The frame of a HEPA panel measures 1170 x 570 x 35 mm. This piece is its 570 mm side. Insets are from the frame's outer face.

- Corners: the 1170 mm sides end in 45° mitres. Angle-shaped keys join the corners; their legs are 8.7 mm thick, 31.7 mm high and 40 mm long, centred at inset 6.
- Face screens: edges at inset 12, outer faces 32 mm apart.
- Filter pack: 25 mm high, edge at inset 14. It is sealed in with liquid resin, poured to inset 18 while the frame stands on this side. The resin must not run out or show.
- Foam gasket: 8 mm wide, glued to the upstream face at insets 3.5 to 11.5. It presses with 0.12 N/mm, and the frame is held only at its corners.

Clean air, no shedding. 6,000 a year.

A constant section with a closed chamber and a trough points to an extrusion: aluminium 6063-T6, sawn at 45° at both ends and left bare, so there is no coating to shed.

- **Outer 12 mm:** a box with 1.5 mm walls. Its 32 x 9 mm chamber takes the corner keys with 0.3 mm of play for glue. The gasket lies wholly over this box.
- **Inner 8 mm:** two 1.5 mm lips, 32 mm apart, which hold the screens and form the trough for the resin. They reach inset 20, so they hide resin poured to 18.

Held only at the corners, the rail must not bow away from its gasket. Its section has about 25,000 mm⁴, so 5 × 0.12 × 570⁴ / (384 × 69,000 × 25,000) = 0.1 mm, which the foam easily follows. All walls are 1.5 mm, which keeps the extrusion even.

CAD program (OpenSCAD, mm):

```openscad
// Short rail.

$fn = 96;

FILTER_W = 570;
FILTER_H = 35;
RAIL_W = 20;
RAIL_BOX = 12;
RAIL_WALL = 1.5;
CHAMBER_W = RAIL_BOX - 2 * RAIL_WALL;
CHAMBER_H = FILTER_H - 2 * RAIL_WALL;

// Double-walled, so that it carries the gasket's load from corner to corner.
module rail_section() {
    difference() {
        translate([-FILTER_H / 2, 0])
            square([FILTER_H, RAIL_W]);
        translate([-FILTER_H / 2 + RAIL_WALL, RAIL_BOX])
            square([FILTER_H - 2 * RAIL_WALL, RAIL_W]);
        translate([0, RAIL_BOX / 2])
            square([CHAMBER_H, CHAMBER_W], center = true);
    }
}

length = FILTER_W;

intersection() {
    rotate([90, 0, 0])
        linear_extrude(height = length, center = true)
            rail_section();

    // mitres
    rotate([90, 0, 90])
        linear_extrude(height = 2 * FILTER_H, center = true)
            polygon([
                [-length / 2, 0],
                [length / 2, 0],
                [length / 2 - RAIL_W, RAIL_W],
                [-length / 2 + RAIL_W, RAIL_W]
            ]);
}
```
